- Stands over the circuit board in a robot joint, centres the rear bearing of a slowly turning cable tube and steadies a brake solenoid.
- x and y count from the joint's axis.
- Six hexagon standoffs, 5.5 across flats with M3 threads, carry it at radius 65, at 30° and every 60° on. Further standoffs screw down on top of it.
- The bearing sits in a plastic bush of Ø24, which snaps in at the axis.
- The solenoid, Ø14, passes through at radius 27, 240°.
- Plugs and wires rise through its plane from x = 18 outward: within 30 mm of the x axis up to x = 45, within 25 mm beyond.
- Room inside the housing: Ø141.
- Loads are a few newtons from wires and cover screws. Dry, with 5 to 40 °C round the joint.
- 6,000 a year are needed.

The loads are small; what counts is that every hole fits over what already stands in the joint. A compound die blanks the outline and all holes in one stroke, so their positions repeat, and 6,000 a year pays for it. Aluminium 5052-H32 blanks cleanly, and 1.52 mm is stiff enough for a few newtons.

The outline is a hexagon whose corners are rounded at 4.2 mm about the standoffs, so it reaches radius 69.2 in a room of 70.5. Toward the plugs it opens in a bay from x = 16. The bay is 66 mm wide where the plugs stand and narrows to 52 mm at its mouth, which keeps metal round the two front standoffs. Between bay and bush hole 4 mm remain.

The solenoid's hole is Ø14.6: 0.3 mm of room all round steadies the coil without forcing it, since it is already fixed to the board. The standoff holes are 3.4 mm, so the plate can find its place on the cable tube before the upper standoffs are tightened.

CAD program (CadQuery, mm):

```python
"""Large plate."""

import math
import cadquery as cq

CLEARANCE = {3: 3.4}
PLATE_T = 1.52
LOBE_R = 4.2
PIN_ANGLE = 240
SOLENOID_D = 14

disc_d = 38
steady_d = 21
post_r = 65
posts = (30, 90, 150, 210, 270, 330)
bay = (16, 33, 26)

coil_r = disc_d / 2 + 1 + SOLENOID_D / 2
bush_d = steady_d + 3


def polar(r, degrees):
    return r * math.cos(math.radians(degrees)), r * math.sin(math.radians(degrees))


def plate_outline():
    """Corners (x, y, radius): a lobe round each standoff, and a bay for the plugs."""
    back, half, mouth = bay
    reach = post_r + LOBE_R / math.cos(math.pi / len(posts))
    front = polar(reach, min(posts))[0]
    side = [(back, half, 4), (front - 14, half, 2), (front - 8, mouth, 2), (front, mouth, 2)]
    lobes = [(*polar(reach, a), LOBE_R) for a in posts]
    return lobes + [(x, -y, r) for x, y, r in side[::-1]] + side


corners = plate_outline()
plate = cq.Workplane("XY").polyline([corner[:2] for corner in corners]).close().extrude(PLATE_T)
for x, y, radius in corners:
    plate = plate.edges(cq.selectors.NearestToPointSelector((x, y, PLATE_T / 2))).fillet(radius)

# bush, standoffs, solenoid
result = (
    plate.faces(">Z").workplane(origin=(0, 0, 0))
    .hole(bush_d)
    .pushPoints([polar(post_r, a) for a in posts])
    .hole(CLEARANCE[3])
    .pushPoints([polar(coil_r, PIN_ANGLE)])
    .hole(SOLENOID_D + 0.6)
)
```
